- A toy robot's right wing, raised and lowered by hand. Datum: its pivot, an M4 screw that runs front to back.
- At the pivot it is flat, between a screw head 6.2 mm across in front and a roller 14 mm across, its edges rounded by 0.4 mm, behind.
- The torso's side plate ends 1.3 mm in front of the wing's front face there, 3.5 to 4.3 mm outboard of the screw.
- Further out the arm swings back toward the wing, so the outer part must lie at least 10 mm further back than the root.
- The tip may reach 70 mm outboard.
- The pivot holds up to 0.08 N m; the wing must not droop.
- Safe to grab; holes at 13 mm pitch for other models; 50,000 a year.

The wing has to pass the side plate flat and then get out of the arm's way, so it is cranked. After 7 mm it bends back by 45°, runs 17 mm on the slope and bends parallel again. That sets the outer panel 17 × sin 45° = 12 mm further back, and its tip 58 mm from the pivot.

It is 0.8 mm DC01, painted. The crank makes it handed, so it has its own progressive die.

The panel is 40.5 mm deep at its inner end and runs out to a tip of 8 mm radius. Other outside corners have at least 1.5 mm. The die leaves a burr along the cut edges, which paint does not make safe, so the wings must be tumbled smooth before they are painted. One window in the panel and one in the slope lighten it. At some 9 g, centred about 20 mm out, it pulls with 0.009 × 9.81 × 0.02 = 0.002 N m, far below what the pivot holds. A second root hole and three in the panel keep the 13 mm pitch.

The part in CadQuery (millimetres):

```python
"""Right wing."""

from math import asin, atan2, cos, hypot, radians, sin, tan
import cadquery as cq

long_pitch = 13
hole_d = 4.2
sheet = 0.8
bend_r, k_factor = sheet, 0.38
corner_r = 0.5
small_r = 1.5
wing_top, wing_root_r, wing_root_low, wing_low = 8, 6, -19.5, -32.5
wing_root, wing_slope, wing_angle = 7, 17, 45
wing_holes_at, wing_step, wing_notch, wing_step_r = 6, 13.3, -14.3, 6
wing_length, wing_tip_at, wing_tip_hole, wing_hole_up = 39, 32, 1.5, 1
wing_window = [(5, 13.3), (5, 27), (-6, 27), (-11.2, 13.3)]
wing_gap_margin, wing_gap, wing_corner_at = 3.5, (3, -15.5, -24), 1


def allowance(angle, radius=bend_r, k=k_factor):
    return radians(abs(angle)) * (radius + k * sheet)


def gain(angle):
    """What a leg gains in the blank against its length to the corner of the middle plane."""
    return allowance(angle) / 2 - (bend_r + sheet / 2) * tan(radians(abs(angle)) / 2)


def fold_centre(y, angle):
    return (0, y - allowance(angle) / 2, sheet + bend_r if angle > 0 else -bend_r)


def facet(folds, y):
    """Where the part of the blank at y lies after folding."""
    place = cq.Location()
    for at, angle in folds:
        if y > at:
            centre = cq.Location(fold_centre(at, angle))
            turn = cq.Location((0, 0, 0), (1, 0, 0), angle)
            place = place * centre * turn * centre.inverse * cq.Location((0, -allowance(angle), 0))
    return place


def outline(*corners):
    """A closed wire that runs anticlockwise round arcs (x, y, radius); a negative radius is an inside corner."""
    runs = []
    for (x0, y0, r0), (x1, y1, r1) in zip(corners, corners[1:] + corners[:1]):
        way = atan2(y1 - y0, x1 - x0) - asin((r1 - r0) / hypot(x1 - x0, y1 - y0))
        runs.append(((x0 + r0 * sin(way), y0 - r0 * cos(way)), (x1 + r1 * sin(way), y1 - r1 * cos(way))))
    face = cq.Workplane("XY").moveTo(*runs[0][0])
    for (start, end), following in zip(runs, runs[1:] + runs[:1]):
        face = face.lineTo(*end).tangentArcPoint(following[0], relative=False)
    return face.close()


def window(*points):
    opening = cq.Sketch().polygon([*points, points[0]]).vertices().fillet(corner_r)
    return cq.Workplane("XY").placeSketch(opening).extrude(sheet)


wing_fold = wing_root + gain(wing_angle)
wing_crease = wing_fold + wing_slope + 2 * gain(wing_angle)
folds = [(wing_fold, -wing_angle), (wing_crease, wing_angle)]


def blank_wing():
    """From the root hole: up along X, outward along Y."""
    outer, r = wing_crease + gain(wing_angle), small_r
    gap_top, gap_near, gap_far = wing_gap
    near, far = wing_fold + wing_gap_margin, wing_crease - wing_gap_margin
    holes = [(0, 0), (-long_pitch, 0), (wing_tip_hole, outer + wing_tip_at),
             *[(wing_hole_up - n * long_pitch, outer + wing_holes_at) for n in range(3)]]
    return (
        outline((wing_top - wing_root_r, 0, wing_root_r), (0, outer + wing_length - wing_top, wing_top),
                (wing_notch - corner_r, outer + wing_step + corner_r, -corner_r),
                (wing_low + wing_step_r, outer + wing_step - wing_step_r, wing_step_r),
                (wing_low + r, wing_crease - wing_corner_at, r),
                (wing_root_low - r, wing_fold + wing_corner_at, -r), (wing_root_low + wing_root_r, 0, wing_root_r))
        .extrude(sheet)
        .cut(cq.Workplane("XY").pushPoints(holes).circle(hole_d / 2).extrude(sheet))
        .cut(window(*[(x, outer + y) for x, y in wing_window]))
        .cut(window((gap_top, near), (gap_top, far), (gap_far, far), (gap_near, near)))
    )


blank = blank_wing()

box = blank.val().BoundingBox()
ends = sorted([box.ymin - 1, box.ymax + 1, *(y + side * allowance(angle) / 2 for y, angle in folds for side in (-1, 1))])
part = cq.Workplane("XY")
for start, end in zip(ends[::2], ends[1::2]):
    middle = (start + end) / 2
    strip = cq.Workplane("XY", origin=(box.center.x, middle, 0)).box(box.xlen + 2, end - start, 4 * sheet)
    part = part.union(blank.intersect(strip).val().moved(facet(folds, middle)))

for y, angle in folds:
    _, axis_y, axis_z = fold_centre(y, angle)
    across = cq.Edge.makeLine(cq.Vector(box.xmin - 1, y, sheet / 2), cq.Vector(box.xmax + 1, y, sheet / 2))
    line = blank.val().intersect(across).Edges()[0]
    height = axis_z - sheet / 2
    bend = (
        cq.Workplane("XZ", origin=(line.Center().x, axis_y, sheet / 2))
        .rect(line.Length(), sheet)
        .revolve(abs(angle), (0, height, 0), (1 if angle > 0 else -1, height, 0))
    )
    part = part.union(bend.val().moved(facet(folds, 0.99 * y)))

result = part
```
